The crank handle of a phenolic handwheel spins on a steel pin. Design the part that anchors this pin in the wheel. All heights are from the wheel's top face, on the pin's axis.

- Pin: Ø10 mm, its end 8 mm below the top face, with an M4 thread in that end.
- An M4 screw with a Ø7 head comes from below and draws the pin down. Its head seats at -12 mm, in a Ø7.6 opening in the plastic.
- The plastic boss round the part is Ø24 at the top and is moulded over it. The clamping force must not pass through the plastic.
- A hand may push sideways with 294 N (10 N m on a 34 mm crank), 27 mm above the top face.
- Hall air, -40 to 150 °C, no rust.
- One per wheel, 600 wheels a year.

I chose a steel cup. The pin stands on its 4 mm floor and the screw head presses on the floor's other side, so the joint clamps steel on steel and stays tight even if the phenolic creeps.

The socket is Ø10.1 x 8 mm and steadies the pin against the sideways push. A Ø4.5 hole lets the screw through.

Outside, the cup is Ø14 x 12 mm and knurled. That leaves 1.95 mm of steel round the socket and 5 mm of plastic round the cup. The push tilts the cup in the plastic. Over its 10.5 mm of straight side the peak is 6 × 294 × 32.3 / (14 × 10.5²) + 294 / (14 × 10.5) = 39 MPa.

The buried end has a 1.5 mm chamfer, because a sharp steel corner would start cracks in brittle phenolic. It still leaves a Ø11 flat for the Ø7 screw head.

The cup is turned from 11SMnPb30 bar and zinc plated, 5 µm, against rust. No masking is needed, since the socket keeps 0.09 mm of clearance after plating.

The part in OpenSCAD (millimetres):

```openscad
// Handle insert.

$fn = 96;

RIM_TOP = 37;
SCREW_SEAT = 25;
CUP_D = 14;  // the handle's insert
CUP_H = RIM_TOP - SCREW_SEAT;
CUP_EDGE = 1.5;
SOCKET_D = 10.1;
SOCKET_H = 8;
SCREW_D = 4.5;
eps = 0.01;

module cup_blank() {
    // knurled
    rotate_extrude()
        polygon([
            [0, -CUP_H],
            [CUP_D / 2 - CUP_EDGE, -CUP_H],
            [CUP_D / 2, -CUP_H + CUP_EDGE],
            [CUP_D / 2, 0],
            [0, 0]
        ]);
}

difference() {
    cup_blank();
    translate([0, 0, -SOCKET_H])
        cylinder(d = SOCKET_D, h = SOCKET_H + eps);
    translate([0, 0, -CUP_H - eps])
        cylinder(d = SCREW_D, h = CUP_H + 2 * eps);
}
```
